A robot vacuum cleaner's pleated filter must not let dusty air past its edge at 1.2 kPa. The filter's frame is 104 by 36 mm with 1 mm corners and 12 mm high. It drops by hand into a well that measures 109.8 by 41.8 mm at its mouth and narrows by 0.13 mm a side toward the floor. The seal stays on the frame and is thrown away with the filter, so it should cost little and let the owner push the filter in with a finger. The robots take 300,000 a year, spare filters not counted.

The gap round the frame is 2.9 mm at the mouth and slightly less below. Soft foam fills it with little force and tolerates the well's taper, where a solid rubber ring would need a tighter gap or a shaped lip. The foam must be closed-cell: dusty air would pass through open cells, even squeezed ones.

The ring is 4 mm wide, 112 by 44 mm outside, so the well squeezes it by more than a quarter along the sides and by about 22% across the corners, where the gap is widest. Its inner edge follows the frame exactly, which locates it for gluing. It is 4 mm high, a third of the frame's height, so the filter slides in without much drag.

A flat ring of constant thickness can be cut from sheet with a steel-rule die, which is cheap for a part that is thrown away.

CAD program (FreeCAD, mm):

```python
"""Filter gasket. It seals the filter's frame in its well.."""

import FreeCAD as App
import Part
from FreeCAD import Vector

FILTER_BOX = (-88, 22, 84, 126)
FILTER_INSET = 3
FOAM = 4


def prism(x0, x1, y0, y1, z0, z1, r):
    """A box with its upright edges rounded."""
    box = Part.makeBox(x1 - x0, y1 - y0, z1 - z0, Vector(x0, y0, z0))
    upright = [e for e in box.Edges if e.BoundBox.ZLength > (z1 - z0) / 2]
    return box.makeFillet(r, upright)


def filter_outline(more=0):
    x0, x1, y0, y1 = FILTER_BOX
    inset = FILTER_INSET - more
    return prism(x0 + inset, x1 - inset, y0 + inset, y1 - inset, 0, FOAM, 1 + more / 4)


result = filter_outline(FOAM).cut(filter_outline())
Part.show(result)
```
